The tail of a foam-bodied drone needs a housing that holds its pusher motor and lets cooling air out past it.

- Datum: the housing's rear face on the motor's axis; x forward.
- The foam fairing ends at x 8, about 80 mm high. The housing is glued into it and must not turn or reach beyond x 51.5.
- The motor is 42 mm across and 38 mm long, and should lie wholly inside. It comes on a 3 mm carrier plate, a cross that lets air and leads pass between its arms, with four M3 screws in a pattern 43 mm wide and 25 mm high, driven from behind.
- Three 4.5 mm leads come in from ahead, 17 mm above the axis.
- Air arrives from ahead and from both sides.
- Thrust 25 N forward, torque 0.6 N m.
- The motor is removed for service. 300 a year.

I make it a cup, printed in PA12, since its section changes from round to oval and it has openings on three sides.

- The ring is 84 mm across and 8 mm deep, and covers the end of the foam above and below the cup; at the sides the foam runs on into the wing. From a 66 mm bore the cup narrows to 66 x 52 mm at its floor, x 43, with 2 mm walls. The carrier and motor then end at x 2, inside the ring, with at least 5 mm of air round the motor.
- Thrust presses the carrier against the floor. In flight the four screws see mainly torque: 0.6 / (4 × 0.025) = 6 N each.
- Pads thicken the floor to 7 mm for 6 mm knurled inserts, and end at x 50.
- A cross-shaped opening in the floor passes air and leads. Side ports 16 mm high blow on the motor's front end; its turning can covers the windings.
- A 7 mm peg on top goes through the foam and stops the glued cup from turning. It reaches 39 mm above the axis, but the foam's top is only about 37 mm up there, so the peg stands 2 mm proud; trim it flush once the glue has set.

The model, in CadQuery:

```python
"""Motor mount."""

import cadquery as cq

TAIL_X = 8
RING_D, RING_STEP_D, RING_STEP, RING_BORE, PEG_X, PEG_D, PEG_TOP = 84, 73, 4, 66, 23, 7, 39
CUP_WALL, CUP_FLOOR_X, CUP_FLOOR_H, CUP_PADS, AIR_WAYS = 2, 43, 52, (60, 40), ((62, 16), (30, 46))
FIREWALL_SCREWS = (43, 25)
SIDE_AIR_X = 28
INSERT_D = 4
INSERT_L = 6


def upright(x, y, d, z0, z1):
    return cq.Workplane("XY", origin=(x, y, z0)).circle(d / 2).extrude(z1 - z0)


def cup(grow, start, end):
    """The inside of the motor cup, or a shell round it: round at the ring, oval at the floor."""
    return (
        cq.Workplane("YZ", origin=(start, 0, 0))
        .ellipse(RING_BORE / 2 + grow, RING_BORE / 2 + grow)
        .workplane(offset=end - start)
        .ellipse(RING_BORE / 2 + grow, CUP_FLOOR_H / 2 + grow)
        .loft(ruled=True)
    )


floor = CUP_FLOOR_X + CUP_WALL
pad_h = INSERT_L - CUP_WALL + 1
pads = (
    cq.Workplane("YZ", origin=(floor, 0, 0))
    .ellipse(RING_BORE / 2, CUP_FLOOR_H / 2)
    .extrude(pad_h)
    .intersect(cq.Workplane("YZ", origin=(floor, 0, 0)).rect(*CUP_PADS).extrude(pad_h))
)

part = (
    cq.Workplane("YZ")
    .circle(RING_D / 2)
    .extrude(TAIL_X)
    .faces("<X")
    .edges()
    .chamfer(0.6)
    .union(cup(CUP_WALL, TAIL_X, floor))
    .union(upright(PEG_X, 0, PEG_D, CUP_FLOOR_H / 2, PEG_TOP))
    .union(pads)
    .cut(cup(0, RING_STEP, CUP_FLOOR_X))
    .cut(cq.Workplane("YZ").circle(RING_STEP_D / 2).extrude(RING_STEP))
)

for size in AIR_WAYS:
    part = part.cut(
        cq.Workplane("YZ", origin=(CUP_FLOOR_X, 0, 0)).rect(*size).extrude(10).edges("|X").fillet(2)
    )
part = part.cut(
    cq.Workplane("YZ", origin=(CUP_FLOOR_X, 0, 0))
    .rarray(*FIREWALL_SCREWS, 2, 2)
    .circle(INSERT_D / 2)
    .extrude(10)
)

# side ports, which blow on the motor's front end
side_ports = (
    cq.Workplane("XZ")
    .center(SIDE_AIR_X + 30 / 2, 0)
    .rect(30, AIR_WAYS[0][1])
    .extrude(RING_D / 2, both=True)
    .edges("|Y")
    .fillet(3)
)

result = part.cut(side_ports)
```
